Under the toes of a 1.3 kg toy robot, free rollers carry the front of each foot over smooth floors at 0.2 m/s. Two sit side by side on one plain 2 mm steel pin, 5 mm above the floor, between bosses 17 mm apart; the sole is 1.5 mm off the floor and its opening is 11.2 mm long. A single roller may briefly carry the whole robot, 13 N, in household dust and without upkeep, and with four in a robot the yearly need is 400,000.

The pin's height fixes the radius at 5 mm. That leaves 0.6 mm to each end of the opening in the sole.

Acetal runs dry on steel, so the roller is its own bearing. Its bore is 2.2 mm, loose enough to keep turning with some dust in it. With 13 N on one roller the pressure in the bore is 13 / (2 x 8) = 0.8 MPa, very low for acetal. With friction of 0.2 in the bore, the drag at the floor is 0.2 x 1 / 5 = 4 % of the load.

Each roller is 8 mm wide, so two fill the 17 mm between the bosses with 1 mm to spare, and neither can wander far.

The tread is 0.07 mm lower at its ends than in the middle. That is 1 degree of draft each way, so a simple mould parts round the middle.

CAD program (build123d, mm):

```python
"""Caster."""

import math
from build123d import *

def lay(axis, level, u, v):
    """The point (u, v) of an outline seen along axis: u, v are y, z along X; x, z along Y; x, y along Z."""
    return Vector({"X": (level, u, v), "Y": (u, level, v), "Z": (u, v, level)}[axis])


def rim(points, axis, level, smooth=False):
    """A closed wire through corners (u, v) or (u, v, radius); smooth: a spline through them."""
    spots = [lay(axis, level, *p[:2]) for p in points]
    if smooth:
        return Wire([Edge.make_spline(spots, periodic=True)])
    ends, edges = [], []
    for k, (p, here) in enumerate(zip(points, spots)):
        a, b = (spots[k - 1] - here).normalized(), (spots[(k + 1) % len(spots)] - here).normalized()
        half, r = math.radians(a.get_angle(b)) / 2, p[2] if len(p) > 2 else 0
        ends.append((here + a * r / math.tan(half), here + (a + b).normalized() * (r / math.sin(half) - r), here + b * r / math.tan(half)))
    for k, (start, middle, end) in enumerate(ends):
        edges.append(Edge.make_line(ends[k - 1][2], start))
        if (end - start).length > 1e-6:
            edges.append(Edge.make_three_point_arc(start, middle, end))
    return Wire(edges)


def turned(points, axis="Z"):
    """A body of revolution from corners (radius, height) or (radius, height, corner radius); its seam lies at 45 degrees."""
    solid = Solid.revolve(Face(rim(points, "Y", 0)), 360, Axis.Z).rotate(Axis.Z, 45)
    return {"X": solid.rotate(Axis.Y, 90), "Y": solid.rotate(Axis.X, -90), "Z": solid}[axis]


PIN_FREE = 2.2
CASTER_R = 5
CASTER_W = 8

with BuildPart() as caster:
    add(turned([(PIN_FREE / 2, 0), (CASTER_R - 0.07, 0), (CASTER_R, CASTER_W / 2), (CASTER_R - 0.07, CASTER_W), (PIN_FREE / 2, CASTER_W)]))

result = caster.part
```
